A load cell, 10 mm wide, is bolted in the printed fork of an exoskeleton's forearm link. The fork's slot is nominally 10.5 mm wide, but prints scatter, and the space left beside the cell runs from 0.3 to 0.8 mm. Fill it, so that the bolts do not have to bend the fork's cheeks to reach the cell.

Measured from the slot's closed end, two M3 screws cross the gap at 8.5 and 17 mm, both 6 mm above the slot's floor. The slot is 21 mm long and 12.5 mm deep. The filler must keep its thickness under lasting screw pressure, or the force reading will drift. The technician chooses the fit at assembly. We build ten devices a year, indoors.

Lasting pressure rules out plastic, which would creep and loosen the cell. Hard-rolled stainless shim stock keeps its thickness and is sold in fine steps, so one outline serves every gap from 0.3 to 0.8 mm; 0.5 is the nominal one. Laser cutting needs no tool for so few pieces.

The shim is 19 mm long and 11 wide. That covers most of the cell's clamped side, yet leaves 1.5 mm to the slot's closed end and 0.5 mm to its open end. Two 3.4 mm holes at 8.5 mm pitch let both M3 screws pass. With both screws through it, the shim can neither turn nor slip out. It stays flat, without a tab, because it is pushed in before the screws and needs no handling later.

The part in CadQuery (millimetres):

```python
"""Fork shim. Its thickness is picked to fill the fork as printed, from 0.3 to 0.8.

The origin lies on the axis of the screw that is 8.5 from the slot's closed end and 6 above its floor.
X runs toward the slot's open end, Z through the shim's thickness.
"""

import cadquery as cq

CLEAR = {2.5: 2.9, 3: 3.4, 4: 4.5}
SHIM_FROM, SHIM_TO, SHIM_WIDTH, SHIM_THICK = -7, 12, 11, 0.5
CELL_PITCH = 8.5

shim = (
    cq.Workplane("XY")
    .center((SHIM_FROM + SHIM_TO) / 2, 0)
    .rect(SHIM_TO - SHIM_FROM, SHIM_WIDTH)
    .extrude(SHIM_THICK)
)
holes = (
    cq.Workplane("XY")
    .pushPoints([(0, 0), (CELL_PITCH, 0)])
    .circle(CLEAR[3] / 2)
    .extrude(SHIM_THICK)
)

result = shim.cut(holes)
```
